Gas line from one tap to the left rear burner of a range, 1,000 a year.

Datum: the bottom of the tap's socket, which opens straight down. The burner's socket also opens down; its bottom is 96 mm to the right, 404.7 mm back and 28 mm up. Both take 8 mm tube with an olive and a nut 13 mm high, and each nut must slide back by its own height for fitting.

The cupboard roof lies 53 mm below the datum. Another burner's feed rises 96 mm to the right and 100.7 mm back, and needs 20 mm of room round it.

Flow is natural gas for 6 kW at 20 mbar, with at least 4 mm clear all the way. The line is fitted from below and must give a little if the ends are not quite true.

Both ends point down, so the line drops from the tap, crosses the cabinet and rises to the burner. Soft copper suits this: it bends in one CNC cycle, takes an olive well and gives when the sockets are slightly out.

The tube is 8 mm with a 1 mm wall. Its 6 mm bore carries 6 kW of gas, about 0.17 litre a second, at 6 m/s.

The level run lies 42 mm below the datum. With a 16 mm bend that leaves 26 mm of straight from the datum down, two nut heights, so the nut can slide back. The tube's underside still clears the roof by 7 mm.

From there it goes diagonally in one straight line of 416 mm. It passes the other burner's feed at about 70 mm, so no detour is needed. Two bends of one radius make the whole shape, and it is cut from about 514 mm of tube.

The part in FreeCAD (millimetres):

```python
"""Left rear tube."""

import FreeCAD as App
import Part
from FreeCAD import Vector
from math import cos, radians, sin, sqrt

SLOPE = 28
KNOB_DOWN = 64
CREASE = (-293, 781)
KNOB_PAIRS = 452
KNOB_PITCH = 98
COLUMN, ROW_FRONT, ROW_REAR = 405, -180, 124
LARGE = dict(name="Large", kw=6, d=110, hub=36, key=26, ports=56, throat=20, jet=1.85, bypass=0.95)  # on natural gas at 20 mbar; 1.5 kW at low
SMALL = dict(name="Small", kw=3.5, d=100, hub=26, key=20, ports=40, throat=17, jet=1.4, bypass=0.75)  # 0.95 kW at low
KNOB_X = [pair + s * KNOB_PITCH / 2 for pair in (-KNOB_PAIRS, 0, KNOB_PAIRS) for s in (-1, 1)]
CELLS = [(x, y) for x in (-COLUMN, 0, COLUMN) for y in (ROW_REAR, ROW_FRONT)]  # the left knob of each pair works the rear burner
BURNERS = [(knob, *cell, size) for knob, cell, size in zip(KNOB_X, CELLS, (LARGE, SMALL, SMALL, LARGE, SMALL, LARGE))]
JET_Z = 730
HOLDER_SHANK = 26
TUBE_D, TUBE_WALL, TUBE_BEND, TUBE_Z, TUBE_ASIDE = 8, 1, 16, 641, 35
SOCKET_L = 7
OUTLET_BACK = 48
OUTLET_L = 26


def facet(down, x=0):
    """The plane of the knob facet, so far down from its crease; z points to the cook."""
    s, c = sin(radians(SLOPE)), cos(radians(SLOPE))
    return App.Placement(Vector(x, CREASE[0] - down * s, CREASE[1] - down * c), App.Rotation(Vector(1, 0, 0), 90 - SLOPE))


TAP_OUTLET = App.Placement(Vector(0, 0, -OUTLET_BACK), App.Rotation(Vector(1, 0, 0), 90 + SLOPE))  # points straight down once the tap is fitted
SOCKET = (facet(KNOB_DOWN) * TAP_OUTLET).multVec(Vector(0, 0, OUTLET_L - SOCKET_L))


def feed_path(burner):
    """A feed tube's corners, from its end in the tap: down, along, round the front burner if that stands in the way, and up into the jet holder."""
    knob_x, x, y, _ = burner
    aside = [(x - TUBE_ASIDE, ROW_FRONT, TUBE_Z)] if y == ROW_REAR and abs(x - knob_x) < TUBE_ASIDE else []
    corners = [(knob_x, SOCKET.y, SOCKET.z), (knob_x, SOCKET.y, TUBE_Z), *aside, (x, y, TUBE_Z), (x, y, JET_Z - HOLDER_SHANK + SOCKET_L)]
    return [Vector(*corner) - Vector(*corners[0]) for corner in corners]


burner = BURNERS[0]
corners = feed_path(burner)
radius = TUBE_BEND
d = TUBE_D
wall = TUBE_WALL

# both bends of this tube are square
edges = []
start = corners[0]
for before, corner, after in zip(corners, corners[1:], corners[2:]):
    back = (before - corner).normalize()
    ahead = (after - corner).normalize()
    bend_start = corner + back * radius
    bend_middle = corner + (back + ahead) * (radius * (1 - sqrt(0.5)))
    bend_end = corner + ahead * radius
    edges.append(Part.LineSegment(start, bend_start).toShape())
    edges.append(Part.Arc(bend_start, bend_middle, bend_end).toShape())
    start = bend_end
edges.append(Part.LineSegment(start, corners[-1]).toShape())
path = Part.Wire(edges)

outside = path.makePipeShell([Part.Wire(Part.makeCircle(d / 2))], True, False)
bore = path.makePipeShell([Part.Wire(Part.makeCircle(d / 2 - wall))], True, False)

result = outside.cut(bore)
Part.show(result)
```
